The force coil of a precision balance moves in a ring-shaped gap with a field of about 0.3 T, and this part closes the magnet's circuit round it; 4,000 a year are needed, for rooms at 10 to 30 °C. In mm above the frame's shelf, on the coil's axis, it holds a magnet 27 across and 9 high with a pole plate 27 across and 5 high on top, whose middle must lie at 15.5, level with the coil's. The coil is 34.8 across, its former's rim reaches up to 20.7, and it moves 0.4 up and down; two cover halves, 1.5 thick, close the top below a lever at 24.5. The shelf has a 10 mm hole on the axis and M3 threads 21 to either side, the frame leaves a radius of 26, and a 4 mm temperature probe comes up along the axis into the magnet.

The circuit needs a soft magnetic steel, and free-cutting 11SMnPb30 also turns well; nickel protects it from rust. A round cup is turned from bar, with its foot finished in a second set-up.

The bore of 36 mm leaves the coil (36 - 34.8) / 2 = 0.6 mm all round. The floor is 4 mm thick, which puts the pole plate's middle at 4 + 9 + 2.5 = 15.5 mm, level with the coil. The gap's flux is 0.3 T x pi x 31.5 x 5 mm² = 148 µWb. Where it enters the floor at the magnet's edge, 339 mm² of steel carry it at 0.44 T, which leaves room for stray flux before the steel saturates.

The rim stands at 22 mm, so the covers lie 1.3 mm above the former, which rises only 0.4 mm. The wall is 6 mm thick to hold the two 3.4 mm screw holes. A pilot of 9.95 mm under the floor centres the pot in the frame, and a 4.1 mm hole lets the probe through.

The model, in FreeCAD:

```python
"""Magnet pot."""

import FreeCAD as App
import Part
from FreeCAD import Vector

POT_D = 48
POT_BORE = 36
POT_H = 22
POT_FLOOR = 4
POT_SCREW_X = 21
PILOT_D, PILOT_H, PILOT_PLAY = 10, 2, 0.05
PROBE_D = 4

pot = Part.makeCylinder(POT_D / 2, POT_H)
pilot = Part.makeCylinder((PILOT_D - PILOT_PLAY) / 2, PILOT_H, Vector(0, 0, -PILOT_H))
pot = pot.fuse(pilot).removeSplitter()
pot = pot.makeChamfer(0.4, [e for e in pot.Edges if abs(e.CenterOfMass.z + PILOT_H) < 1e-4])

bore = Part.makeCylinder(POT_BORE / 2, POT_H - POT_FLOOR + 1, Vector(0, 0, POT_FLOOR))
through = POT_H + PILOT_H + 2
probe = Part.makeCylinder(PROBE_D / 2 + 0.05, through, Vector(0, 0, -PILOT_H - 1))
screws = [
    Part.makeCylinder(1.7, through, Vector(x, 0, -PILOT_H - 1))
    for x in (-POT_SCREW_X, POT_SCREW_X)
]
pot = pot.cut([bore, probe] + screws)

result = pot
Part.show(result)
```
